A toy's head and back are covered by lattice shells that are pinned on from above, while the frames beneath take pins only from the side. Something must join the two directions.

Measured along the piece from one zero point:
- Two of these sit in the head. Side pins come at 10 and 30 mm, shell pins from above at 20 and 40 mm.
- One sits in the back, where side pins come at 0, 20 and 40 mm and shell pins at 10 and 30 mm.

All the pins need a 7.6 mm hole right through 9.8 mm of thickness, with a mouth 8.4 mm wide and 0.9 mm deep at both faces. The next pieces keep to the same 10 mm grid, and their faces start 5.1 mm from this one's middle line.

A child may press a pin into the middle with 50 N while the ends are supported 40 mm apart. We need 120,000 a year, and would rather pay for one mould than two.

Put side by side, the two patterns are the same one turned by a quarter: three holes at 0, 20 and 40 mm one way, and two between them the other way. So one rod serves head and back. It is 9.8 mm square and 49.8 mm long, and being square it can lie on any side.

Holes that alternate in direction never cut into each other at a 10 mm pitch. They do cost two slides in the mould, one on each side, for the cross holes. Since the slides are there anyway, they also sink a panel 7.4 mm square and up to 1.8 mm deep into each side over the three main holes. That takes out the heavy corners and leaves a 1 mm ring round the bore.

With 50 N at the middle the moment is 50 × 40 / 4 = 500 N mm. On some 28 mm³ beside the middle hole that makes 18 N/mm², under half of what ABS takes. Injection moulded, with 0.6 degrees of draft from the middle plane.

The part in FreeCAD (millimetres):

```python
"""Dual rod. Three holes along Z, and two along Y between them."""

import FreeCAD as App
import Part
from FreeCAD import Vector
from math import radians, tan

PITCH = 10
GAP = 0.1                       # each face stands this far inside its grid line
BEAM = PITCH - 2 * GAP
HALF = BEAM / 2
BORE = 7.6
MOUTH, MOUTH_DEPTH = 8.4, 0.9   # counterbore that takes a pin's collar or bead; its floor is a cone of 45 degrees, and leads the pin in
SEAT = GAP + MOUTH_DEPTH        # from a grid line to the foot of that cone
CONE = (MOUTH - BORE) / 2
DRAFT = 0.6
SLOPE = tan(radians(DRAFT))


def turned(points):
    """A body of revolution about Z from (radius, z) points."""
    outline = Part.makePolygon([Vector(r, 0, z) for r, z in [*points, points[0]]])
    return Part.Face(outline).revolve(Vector(0, 0, 0), Vector(0, 0, 1), 360)


def tapered(diameter, depth):
    """The radius of a hole, or of the pin that fits it, at a depth under the grid plane: both have the same draft."""
    return diameter / 2 - (depth - SEAT) * SLOPE


def pin_hole():
    """The kit's through hole, counterbored at both ends and drafted toward its middle."""
    half = [(0, HALF + 1), (tapered(MOUTH, GAP - 1), HALF + 1), (MOUTH / 2, HALF - MOUTH_DEPTH + CONE), (BORE / 2, HALF - MOUTH_DEPTH)]
    return turned([*half, (tapered(BORE, PITCH / 2), 0), *[(r, -z) for r, z in half[::-1]]])


def row(count):
    return [Vector(k * PITCH, 0, 0) for k in range(count)]


def section(z):
    """The rod's drafted outline at a height."""
    inset = abs(z) * SLOPE
    x1, x2 = -HALF + inset, 4 * PITCH + HALF - inset
    y = HALF - inset
    return Part.makePolygon([Vector(x1, -y, z), Vector(x2, -y, z), Vector(x2, y, z), Vector(x1, y, z), Vector(x1, -y, z)])


panel, panel_depth = 7.4, 2
core = Part.makeCylinder(HALF - GAP, BEAM, Vector(0, 0, -HALF))
panels = []
for y in (-HALF - 1, HALF - panel_depth):   # each runs 1 mm out past the rod
    block = Part.makeBox(panel, panel_depth + 1, panel, Vector(-panel / 2, y, -panel / 2))
    panels.append(block.cut(core))

hole = pin_hole()
cross_hole = hole.rotated(Vector(0, 0, 0), Vector(1, 0, 0), 90)

rod = Part.makeLoft([section(-HALF), section(0), section(HALF)], True, True)
for place in row(5)[::2]:
    for tool in [hole, *panels]:
        rod = rod.cut(tool.translated(place))
for place in row(5)[1::2]:
    rod = rod.cut(cross_hole.translated(place))

result = rod
Part.show(result)
```
